Inside a small cable plug, this part joins a wire terminal to a blade of the coil and to an indicator lamp's circuit board. Distances are outward from the plug's centre line; heights are from its foot.

- Terminal: a brass block whose outer face is 5.7 mm out, from height 8.75 to 12.25. The joint must be permanent.
- Blade: enters from below, with its outer face 4.95 mm out, up to height 5.5. It needs about 3 N of pressure, and must enter without snagging.
- Board: from height 13.7 to 14.5, with a 0.9 mm solder hole 5.0 mm out.
- The channel is 2.6 mm wide, with its floor at 1.2 mm.
- Current under 30 mA at 220 V.
- Two per plug, 400,000 a year.

One bent strip can do all three jobs. I use phosphor bronze, which is springy and conducts well enough for milliamps, 0.3 mm thick and 2.4 mm wide.

The strip is laser welded flat on the terminal's outer face and hangs down from it. Near the bottom a rounded knee bends inward, standing about 0.34 mm into the blade's path. From the terminal's lower edge to the knee is 5.8 mm, and a strip of this section then presses with 3 N. The blade pushes the strip away from the terminal, so it bends from the welds: two spots side by side, right at that edge. Half a millimetre higher would cost a fifth of the force. The stress at the root is near 500 MPa, so it must be spring-hard. The welds soften it just there, so the spots must be small, with hard metal between and beside them. Whether the strip still presses with 3 N after repeated plugging is yet to be measured on welded samples. Below the knee, the toe slopes back out and guides the blade in.

Above the terminal the strip narrows to a 0.7 mm pin and steps in 0.85 mm, which brings it to the board's hole. A progressive die blanks and bends it; tin follows after welding.

The part in OpenSCAD (millimetres):

```openscad
// Contact. Above the terminal (CLAMP) it narrows to a pin, which steps in to the lamp board.
// z is the height from the plug's foot. x = 0 is the strip's middle, 5.85 mm out, and x points in to the centre line.

$fn = 96;

CLAMP_H = 3.5;
CLAMP_Z = 10.5;
CONTACT_T = 0.3;
CONTACT_W = 2.4;
CONTACT_R = 0.9;
CONTACT_TOP = CLAMP_Z + CLAMP_H / 2;
KNEE_Z = 4.8;
KNEE = 35;  // the knee stands 0.3 into the blade, and presses with 3 N
KNEE_L = 2.3;
TOE_L = 1.7;
KNEE_TIP = [KNEE_L * sin(KNEE), KNEE_Z - KNEE_L * cos(KNEE)];
LEAF = [[0, KNEE_Z], KNEE_TIP, KNEE_TIP - TOE_L * [sin(KNEE), cos(KNEE)]];
// solder pin
PIN_W = 0.7;
PIN_STEP = 0.85;
PIN_Z = 12.7;
PIN_TOP = 15.5;
CONTACT_LINE = concat([[PIN_STEP, PIN_TOP], [PIN_STEP, PIN_Z + PIN_STEP], [0, PIN_Z]], LEAF);

function heading(a, b) = atan2(b[1] - a[1], b[0] - a[0]);
function left(h) = [-sin(h), cos(h)];

// Arc of radius r round corner b, shifted by d to the left of the line.
function bend(a, b, c, r, d) =
    let (
        h = heading(a, b),
        turn = heading(b, c) - h,
        side = sign(turn),
        start = b - r * tan(abs(turn) / 2) * [cos(h), sin(h)],
        centre = start + side * r * left(h),
        steps = ceil($fn / 4)
    )
    [for (k = [0 : steps]) centre + (d - side * r) * left(h + turn * k / steps)];

// One face of the strip, at distance d to the left of its middle line.
function strip_side(line, r, d) =
    let (n = len(line) - 1)
    concat(
        [line[0] + d * left(heading(line[0], line[1]))],
        [for (i = [1 : n - 1]) each bend(line[i - 1], line[i], line[i + 1], r, d)],
        [line[n] + d * left(heading(line[n - 1], line[n]))]
    );

function reversed(points) = [for (i = [len(points) - 1 : -1 : 0]) points[i]];

// Strip bent along a middle line in x and z.
module bent_strip(line, thickness, radius, width) {
    r = radius + thickness / 2;
    rotate([90, 0, 0])
        linear_extrude(height = width, center = true)
            polygon(concat(
                strip_side(line, r, thickness / 2),
                reversed(strip_side(line, r, -thickness / 2))
            ));
}

difference() {
    bent_strip(CONTACT_LINE, CONTACT_T, CONTACT_R, CONTACT_W);
    for (s = [1, -1])
        translate([-CONTACT_W / 2, s * (PIN_W + CONTACT_W) / 2 - CONTACT_W / 2, CONTACT_TOP])
            cube([CONTACT_W, CONTACT_W, PIN_TOP]);
}
```
